The saddle joins a soldering robot's fixture plate to its guides, but a fixed dust cover runs between the two. It has to reach round that cover.

Datum: centre of the four guide blocks, z = 0 on their tops. The blocks are 27 wide and 34.7 long, at x = ±24, y = ±29, each with M3 threads on 20 (x) by 15 (y). The belt's block meets the underside at z = 0 with M4 threads at (0, ±13).

The cover fills x = ±48 from z = 12.5 to 22.5 over the whole travel. The deck's top is at z = 6 from x = ±45 outward. The fixture plate lies at z = 24 and its M4 screws come down at x = ±65, y = ±30. A small sensor flag needs two M3 threads at x = 21.5, y = -42 and -31.

Load: 50 N anywhere on the plate, which is 200 wide. At each end of travel a buffer strikes the end face near x = -35. Moves at 600 mm/s, so keep it light. 300 a year.

Between deck and cover there are 6.5 mm of height, and the saddle must pass through that slit on both sides. That fixes its section: a flat pad on the guides, thin wings outward, and a wall at each end.

The pad is 78 mm wide and 11 mm thick, which sinks the M3 heads below its top. Each wing is 4 mm thick, 1 mm above the deck and 1.5 mm below the cover. The walls stand from x = 60 to 70, clear of the cover by 12 mm, and are thick enough for the plate's M4 threads.

At the plate's edge the load puts 50 x 165 / 130 = 63 N on the near wall. The wing then bends 63 x 26³ / (3 x 69,000 x 501) = 0.011 mm, so 4 mm is enough. The length of 94 mm just covers the guide blocks and gives the buffers a flat end to strike.

I mill it from 6061 in two set-ups. It weighs about 0.34 kg.

The part in CadQuery (millimetres):

```python
"""Saddle."""

from math import ceil, radians, tan
import cadquery as cq

BOTH = (-1, 1)
PITCH = {3: 0.5, 4: 0.7}
CLEARANCE = {3: 3.4, 4: 4.5}
COUNTERBORE = {3: 6, 4: 8}
BLOCK_BOLTS = (15, 20)
BLOCK_SPREAD = 29  # middle of a carriage to its blocks
Y_RAIL_X = 24
Y_SENSOR_X = 28
SADDLE_HALF, SADDLE_PAD, SADDLE_WING, SADDLE_WALL, SADDLE_HIGH = 47, 39, (7, 11), (60, 70), 24  # origin on top of the guide blocks
FIXTURE_BOLTS = (130, 60)


def square(wide, long, at=(0, 0)):
    return [(at[0] + i * wide / 2, at[1] + j * long / 2) for i in BOTH for j in BOTH]


def tapped(body, d, long, grip, points, z):
    """Blind tapped holes down from z, with two pitches to spare and a deeper drill."""
    pitch = PITCH[d]
    thread = ceil(2 * (long - grip + 2 * pitch)) / 2
    drilled = thread + ceil(4 * pitch) / 2
    drill = (d - pitch) / 2
    tip = drill / tan(radians(140 / 2))
    tool = (
        cq.Workplane("XZ")
        .polyline([(0, 0), (d / 2, 0), (d / 2, -thread), (drill, -thread), (drill, -drilled), (0, -drilled - tip)])
        .close()
        .revolve(360, (0, 0), (0, 1))
    )
    for x, y in points:
        body = body.cut(tool.translate((x, y, z)))
    return body


SADDLE_SCREWS = [p for at in square(2 * Y_RAIL_X, 2 * BLOCK_SPREAD) for p in square(*BLOCK_BOLTS[::-1], at)]
BELT_BLOCK_SCREWS = [(0, -13), (0, 13)]
Y_FLAG_SCREWS = [(Y_SENSOR_X - 6.5, y) for y in (-42, -31)]
FIXTURE_SCREWS = square(*FIXTURE_BOLTS)

half = [(SADDLE_PAD, 0), (SADDLE_PAD, SADDLE_WING[0]), (SADDLE_WALL[1], SADDLE_WING[0]), (SADDLE_WALL[1], SADDLE_HIGH), (SADDLE_WALL[0], SADDLE_HIGH), (SADDLE_WALL[0], SADDLE_WING[1])]
part = (
    cq.Workplane("XZ")
    .polyline(half + [(-x, z) for x, z in half[::-1]])
    .close()
    .extrude(SADDLE_HALF, both=True)
)

# screw heads bear 7 and 6.8 above the guide blocks
part = (
    part.copyWorkplane(cq.Workplane("XY", origin=(0, 0, SADDLE_WING[1])))
    .pushPoints(SADDLE_SCREWS)
    .cboreHole(CLEARANCE[3], COUNTERBORE[3], SADDLE_WING[1] - 7)
)
part = (
    part.copyWorkplane(cq.Workplane("XY", origin=(0, 0, SADDLE_WING[1])))
    .pushPoints(BELT_BLOCK_SCREWS)
    .cboreHole(CLEARANCE[4], COUNTERBORE[4], SADDLE_WING[1] - 6.8)
)

part = tapped(part, 4, 12, 3.5, FIXTURE_SCREWS, SADDLE_HIGH)
part = tapped(part, 3, 6, 1, Y_FLAG_SCREWS, SADDLE_WING[1])

result = part
```
